- Joins a crossways handlebar to the stem of a hand-guided lifter, and must come off with one tool.
- The stem is a 35 mm square tube with an open top end, which is the datum. An M8 nut is welded inside one of its walls, 26 mm below that end, with its thread parallel to the handlebar.
- The handlebar is a round tube, 22 mm across and 432 mm long. It crosses just beyond the stem's end and is fixed to this part for good.
- Two people may push or pull on the bar with 500 N in all, in any direction.
- Rain and site dirt; 200 a year.

A short sleeve over the stem keeps hold of it against sideways push and pull. The screw takes the force along the stem, and keeps the sleeve from tipping in its slack. I saw it 77 mm long from 45 × 45 × 4 tube in S235. Its 37 mm bore slips over the 35 mm stem, and 44 mm of overlap resists rocking.

One 9 mm hole, in one wall only, takes an M8 screw into the stem's nut. Tightening it draws that wall hard against the stem, so the 2 mm of slack doesn't rattle. A 500 N pull along the stem, at the middle of the bar, puts only about 14 MPa on the screw. The worst case is all 500 N at one end of the bar, 216 mm out and square to both bar and stem. Its 108 N·m tips the sleeve about the edge of the stem's 25 mm flat, 12.5 mm from the screw, and pulls on the screw with up to 8.6 kN, about 236 MPa. A class 8.8 screw yields at 640 MPa, so it holds. The stem's thin wall may give first; the sleeve then turns through its slack until its other walls bear, and the screw must be tightened again.

The bar passes through 22.25 mm holes in both side walls and is welded there. Its axis is 15 mm beyond the stem's end, so the bar clears the stem by 4 mm. Head and bar are zinc plated as one piece.

The part in CadQuery (millimetres):

```python
"""Handle head. x runs up the stem, whose open end is at x = 148; the screw goes in from +y."""

import cadquery as cq

CLEARANCE = {3: 3.4, 4: 4.5, 5: 5.5, 6: 6.6, 8: 9, 10: 11, 12: 13}
HEAD, HEAD_WALL, HEAD_FROM, HEAD_TO, HEAD_BOLT_AT, BAR_AT = 45, 4, 104, 181, 122, 163
BAR_D = 22


def rounded(width, height, radius, start, end):
    return (
        cq.Workplane("YZ", origin=(start, 0, 0))
        .rect(width, height)
        .extrude(end - start)
        .edges("|X")
        .fillet(radius)
    )


def stock(w, h, wall, start, end):
    """A length of hollow section along x (EN 10219, corner radius two walls)."""
    r = 2 * wall
    bore = rounded(w - 2 * wall, h - 2 * wall, r - wall, start, end)
    return rounded(w, h, r, start, end).cut(bore)


tube = stock(HEAD, HEAD, HEAD_WALL, HEAD_FROM, HEAD_TO)

result = (
    tube.copyWorkplane(cq.Workplane("XZ", origin=(0, HEAD / 2, 0)))
    .moveTo(HEAD_BOLT_AT, 0)
    .circle(CLEARANCE[8] / 2)
    .cutBlind(HEAD / 4)
    .copyWorkplane(cq.Workplane("XZ", origin=(0, HEAD / 2, 0)))
    .moveTo(BAR_AT, 0)
    .circle((BAR_D + 0.25) / 2)
    .cutBlind(HEAD)
)
```
